Needed: a housing that carries a laser distance sensor at the front of a rail carriage and shields it from welding spatter and knocks from above and from the sides.

- It joins a flat upright steel plate, 100 mm wide, that ends the carriage's side beam. The plate may be welded to.
- The sensor is 60 long, 30 wide and 45 high. It is held through its top by two M5 threads, 36 mm apart lengthways.
- Its beam leaves straight ahead, 25 mm below its top; the lens stands out 3 mm.
- Its plug stands out 15 mm behind, 35 mm below its top. The 5 mm cable arrives from the carriage's inner side and needs room to bend.
- The sensor must come out with hand tools.
- Room: up to 300 mm ahead of the plate, and from 5 to 100 mm above the rail.
- 36 a year.

A hood open at the front and below gives the beam a free view, lets dust fall out and leaves the sensor within reach. I cut it from 3 mm S235 and bend it twice to a U, 90 mm wide and 64 high, which suits the plate it is welded to.

The sensor hangs from the roof on two M5 screws through 5.5 mm holes, 192 and 228 mm from the plate. Its lens then ends 7 mm inside the 250 mm hood, out of the way of knocks. The walls reach 61 mm below the roof's underside, past the sensor's 45.

The cable comes in through a 12 mm hole in the inner wall, 60 mm from the plate. It is level with the plug, 38 mm below the hood's top, and about 105 mm behind it. The cable can therefore turn once, gently, and a grommet can line the hole.

The part in build123d (millimetres):

```python
"""Nose."""

from build123d import *

CLEAR = {4: 4.5, 5: 5.5, 6: 6.6, 8: 9, 10: 11, 12: 14, 16: 18, 24: 26}
SIDE_IN = 220
SIDE_OUT = 310
SIDE_W = SIDE_OUT - SIDE_IN
NOSE = (250, SIDE_W, 64, 3)
RANGER_HOLES = (-18, 18)
RANGER_X = NOSE[0] - 40
NOSE_HOLE = (60, 26, 12)  # x, height, diameter
HUNG = (Align.CENTER, Align.CENTER, Align.MAX)


def facing(point, normal):
    """The plane through a point of a face, looking out of the metal."""
    return Plane(origin=point, z_dir=normal)


def sink(d, depth):
    """A round hole that starts at the face."""
    Cylinder(d / 2, depth, align=HUNG, mode=Mode.SUBTRACT)


def hood_section(w, h, t):
    """Sheet bent to a U that is open below, its top at z = 0; the inside radius is one thickness."""
    with BuildSketch(Plane.YZ) as section:
        with Locations((0, -h)):
            RectangleRounded(w, 2 * h, 2 * t)
            RectangleRounded(w - 2 * t, 2 * (h - t), t, mode=Mode.SUBTRACT)
            Rectangle(w, h, align=(Align.CENTER, Align.MAX), mode=Mode.SUBTRACT)
    return section.sketch


length, w, h, t = NOSE
with BuildPart() as p:
    extrude(hood_section(w, h, t), length)
    with Locations(*[(RANGER_X + x, 0) for x in RANGER_HOLES]):
        sink(CLEAR[5], t)
    with Locations(facing((NOSE_HOLE[0], w / 2, NOSE_HOLE[1] - h), (0, 1, 0))):
        sink(NOSE_HOLE[2], t)

result = p.part
```
